- One of three gears round a motor's pinion. Each turns one core roller, at the motor's own speed and all three the same way.
- Pinion: module 1, 20 teeth, 20° pressure angle, its axis 20 mm away. Backlash 0.1 mm, since the rollers also reverse.
- Shaft: 5.96 mm, ending flush with the gear's lower end, with a flat about 0.5 mm deep over its last 7 mm.
- Above, the gear runs 0.1 mm under a fixed bush.
- Room: a round pocket 72 mm across, centred on the pinion, and 17.2 mm high.
- Torque: up to 1.2 N m, if one roller jams and takes the motor's whole peak. Up to 180 rpm, in grease.
- 600 a year, three to a machine.

Equal speed at 20 mm centres and module 1 fixes 20 teeth. That gives 22 mm over the tips, which reach 20 + 11 = 31 mm from the pinion's axis, inside the pocket's 36.

The gear is a turned C45 blank, hobbed and cross-tapped. A hob suits 600 a year, as it needs no tooling made for this part.

- The teeth are 8 mm wide. A jammed roller loads them with 1,200/10 = 120 N, and the root with about 120/(8 × 0.32) = 47 N/mm², little for this steel.
- The hub below them is 16 mm across, less than the 17.5 mm root circle, so the hob runs out freely over it.
- The hub is 7 mm long, to match the shaft's flat, and has an M3 set screw in its middle. Its wall is 5 mm thick, so a 4 mm long screw stays below the surface.
- Teeth and hub make 15 mm, which leaves about 2 mm under the gear in the pocket.

The part in CadQuery (millimetres):

```python
"""Feed gear."""

import math
import cadquery as cq


def polar(length, angle):
    return (length * math.cos(math.radians(angle)), length * math.sin(math.radians(angle)))


EDGE = 0.3
SPINDLE_D = 6
FEED_TEETH, FEED_FACE, FEED_HUB = 20, 8, 7
MODULE = 1
BACKLASH = 0.1


def spur_teeth(teeth):
    """Involute outline, 20 degrees, with a tooth on the x axis."""
    pitch_r = MODULE * teeth / 2
    base_r, root_r, tip_r = pitch_r * math.cos(math.radians(20)), pitch_r - 1.25 * MODULE, pitch_r + MODULE
    involute = lambda r: math.tan(math.acos(base_r / r)) - math.acos(base_r / r)
    half = lambda r: math.degrees((math.pi * MODULE - BACKLASH) / (4 * pitch_r) + involute(pitch_r) - involute(max(r, base_r)))
    step = 360 / teeth
    outline = cq.Workplane("XY").moveTo(*polar(root_r, -half(root_r)))
    for k in range(teeth):
        a = k * step
        outline = (
            outline
            .lineTo(*polar(base_r, a - half(base_r)))
            .threePointArc(polar(pitch_r, a - half(pitch_r)), polar(tip_r, a - half(tip_r)))
            .threePointArc(polar(tip_r, a), polar(tip_r, a + half(tip_r)))
            .threePointArc(polar(pitch_r, a + half(pitch_r)), polar(base_r, a + half(base_r)))
            .lineTo(*polar(root_r, a + half(root_r)))
            .threePointArc(polar(root_r, a + step / 2), polar(root_r, a + step - half(root_r)))
        )
    return outline.close()


def through(d, z0, z1, lead=EDGE):
    """A bore with a lead-in at each end."""
    r = d / 2
    return (
        cq.Workplane("XZ")
        .polyline([(0, z0), (r + lead, z0), (r, z0 + lead), (r, z1 - lead), (r + lead, z1), (0, z1)])
        .close()
        .revolve(360, (0, 0), (0, 1))
    )


def feed_wheel(bore):
    gear = spur_teeth(FEED_TEETH).extrude(-FEED_FACE)
    hub = cq.Workplane("XY", origin=(0, 0, -FEED_FACE)).circle(16 / 2).extrude(-FEED_HUB)
    cross_drill = cq.Workplane("XZ", origin=(0, 0, -FEED_FACE - FEED_HUB / 2)).circle(3 / 2).extrude(-9)
    return gear.union(hub).cut(through(bore, -FEED_FACE - FEED_HUB, 0)).cut(cross_drill)


result = feed_wheel(SPINDLE_D)
```
